This piece closes the front of a small walking robot's torso and ties hips, shoulders and battery together. Datum: midway between the hip axes; x across, z up.

- Hip servos: axes at x ±30.5, z 0. Each has three holes for 2 mm screws, at z 20.5 (7 mm either side of its axis) and z 27.5 (in line). Their 20 mm discs must pass through.
- Shoulder brackets: M2 threads at x ±49.5, z 52 and 72.
- Cover posts, M2: (±34.5, 82.3) and (0, 22.2).
- Battery 88 × 35 mm, centred at z 54.5, held by a 12 × 1 mm strap.
- Supply lead at (-14, 82), through a grommet for a 22 × 12 mm oval hole. Its 8.2 mm thick socket is tied at (11, 80.5), dipping 10 degrees.
- A leg bracket 22 mm wide swings 21 mm from each hip axis, 45 degrees inward to 105 outward from straight down.
- A stalled hip gives 1.67 N m.
- 1,000 a year, indoors.

Everything that bolts on lies in one plane, so a flat plate does the job: 5052-H32 aluminium, 1 mm, laser cut, with no bends. If one hip's three screws take the whole stall torque, the worst carries 94 N, and 94 / (2 × 1) = 47 MPa of bearing pressure is easy for this sheet.

The hip cut-outs are 25 mm across, 2.5 mm clear of the discs all round. A 6 mm slot runs up from each. The outline is 111 mm wide at the shoulders and narrows towards the hips, because the leg brackets swing up there.

Two 30 × 28 mm windows take out about 2 g each. They leave a 20 mm strip down the middle, and the strap goes round it through two 15 × 2 mm slots. Two 2.6 mm holes, set 10 degrees off upright, take the tie that holds the socket at its dip.

The part in CadQuery (millimetres):

```python
"""Front plate, drawn flat: the brief's z is y here, and the thickness runs along z, out of the robot."""

import cadquery as cq

SHEET = 1.0
SCREW_HOLE = 2.4
MOUNT_X, MOUNT_PITCH = 20.5, 7
DRIVE_MOUNTS = [(MOUNT_X, MOUNT_PITCH), (MOUNT_X, -MOUNT_PITCH), (MOUNT_X + MOUNT_PITCH, 0)]
TAIL_MOUNTS = [(MOUNT_X + MOUNT_PITCH, way * MOUNT_PITCH) for way in (1, -1)]
REAR_MOUNTS = TAIL_MOUNTS + [(MOUNT_X - MOUNT_PITCH, way * MOUNT_PITCH) for way in (1, -1)]
TIE_HOLE_D = 2.6
HIP_X = 30.5
TORSO_HALF_W, TORSO_TOP, SIDE_BOTTOM = 55.5, 91, 42
WAIST, HIP_HORN, PELVIS_Z = (47.5, 35.5), (42, 9), -6.3
HIP_CUTOUT_R, HIP_SLOT, HIP_SLOT_TOP = 12.5, 6, 24.5
PELVIS_HOLES = [(9.5, -0.5), (-9.5, -0.5)]
SIDE_SCREW_X, SIDE_SCREW_Z = 49.5, (52, 72)
CHEST_SCREWS = [(34.5, 82.3), (-34.5, 82.3), (0, 22.2)]
LEAD_WINDOW_Z, LEAD_WINDOW, FRONT_WINDOW_X = 82, (22, 12), -14  # their grommets pass an XT60
BATTERY, BATTERY_Z = (88, 17, 35), 54.5
PLATE_WINDOW, PLATE_WINDOW_AT = (30, 28), (25, 58)
STRAP_W = 12
STRAP_THICK = 1
XT60 = (15.6, 8.2, 16)
BATTERY_SOCKET_Z = 80.5
SOCKET_TIE_X = 11
SOCKET_DIP = 10  # degrees by which it points down about its tie, so that the pack's plug and leads pull out under the chest post
TIE_THICK = 0.8


def both_sides(points):
    """Corners on one side of the y axis, followed by their mirror images."""
    return points + [(-x, y) for x, y in reversed(points) if x]


def torso_plate(mounts, lead_x=0):
    """What front and back plate share, in x and z: outline, hip cut-outs, windows and screw holes."""
    corners = [(TORSO_HALF_W, TORSO_TOP), (TORSO_HALF_W, SIDE_BOTTOM), WAIST, HIP_HORN, (HIP_X, HIP_HORN[1]), (HIP_X, PELVIS_Z)]
    mount_holes = [(side * HIP_X + y, x) for side in (1, -1) for x, y in mounts]
    side_screws = [(side * SIDE_SCREW_X, z) for side in (1, -1) for z in SIDE_SCREW_Z]
    windows = (
        cq.Workplane("XY")
        .pushPoints(both_sides([PLATE_WINDOW_AT]))
        .rect(*PLATE_WINDOW)
        .extrude(SHEET)
        .edges("|Z")
        .fillet(4)
    )
    return (
        cq.Workplane("XY")
        .polyline(both_sides(corners))
        .close()
        .extrude(SHEET)
        .faces(">Z")
        .workplane(origin=(0, 0, 0))
        .pushPoints(both_sides([(HIP_X, 0)]))
        .hole(2 * HIP_CUTOUT_R)
        .pushPoints(both_sides([(HIP_X, HIP_SLOT_TOP / 2)]))
        .rect(HIP_SLOT, HIP_SLOT_TOP)
        .cutThruAll()
        .pushPoints(mount_holes + side_screws + PELVIS_HOLES)
        .hole(SCREW_HOLE)
        .pushPoints([(lead_x, LEAD_WINDOW_Z)])
        .slot2D(*LEAD_WINDOW)
        .cutThruAll()
        .cut(windows)
    )


plate = (
    torso_plate(DRIVE_MOUNTS + REAR_MOUNTS[2:], FRONT_WINDOW_X)
    .pushPoints(CHEST_SCREWS)
    .hole(SCREW_HOLE)
    .pushPoints([(0, BATTERY_Z + way * (BATTERY[2] + STRAP_THICK) / 2) for way in (1, -1)])
    .slot2D(STRAP_W + 3, 2)
    .cutThruAll()
    .faces(">Z")
    .workplane(origin=(SOCKET_TIE_X, BATTERY_SOCKET_Z, 0))
    .polarArray((XT60[1] + TIE_THICK) / 2, 90 - SOCKET_DIP, 360, 2)
    .hole(TIE_HOLE_D)
)

result = plate
```
